When a survey drone brakes or lands nose first, its two flight packs must not slide into the motor controller ahead of them. A small stop prevents that.

- The packs stand side by side on a tray, 130 mm wide together, with edges rounded to 3 mm. Together they weigh 3.8 kg; allow for 2 g forward, or 75 N.
- The tray is 3 mm thick and has a slot 26.2 x 3.2 mm on the centre line. Ahead of the packs it is only 50 mm wide.
- From the slot's middle, the packs end 3 mm behind and the controller starts 5 mm ahead.
- The packs are tilted out upward while the stop stays in place, so keep it under 12 mm above the tray.
- Body walls leave 120 mm across.
- 1,000 a year.

A 3 mm strip of laser-cut plywood fits between packs and controller, and can come from the same sheet as the tray.

It stands 8 mm high. That catches the packs above their 3 mm rounded edges, yet is low enough to tilt them out over it. At 100 mm wide it meets both packs across most of their fronts.

A 26 mm tenon, as deep as the tray is thick, takes the push. With 75 N acting about 5.5 mm up, bending at its root is 75 x 5.5 / 39 = 11 MPa. The foot is also glued to the tray across its 50 mm width. The ends overhang by 25 mm each; with 19 N on each, they bend at 19 x 12.5 / 12 = 20 MPa. Both are modest for plywood.

CAD program (CadQuery, mm):

```python
"""Pack stop. Tenoned into the tray, between the packs and the cruise controller.
Drawn lying flat: y is the height above the tray's top, z the thickness."""

import cadquery as cq

PLY = 3
PACK_STOP = (100, 8)
STOP_TAB = 26


width, height = PACK_STOP
result = (
    cq.Workplane("XY")
    .moveTo(0, -PLY)
    .lineTo(STOP_TAB / 2, -PLY)
    .lineTo(STOP_TAB / 2, 0)
    .lineTo(width / 2, 0)
    .lineTo(width / 2, height)
    .lineTo(0, height)
    .mirrorY()
    .extrude(PLY)
)
```
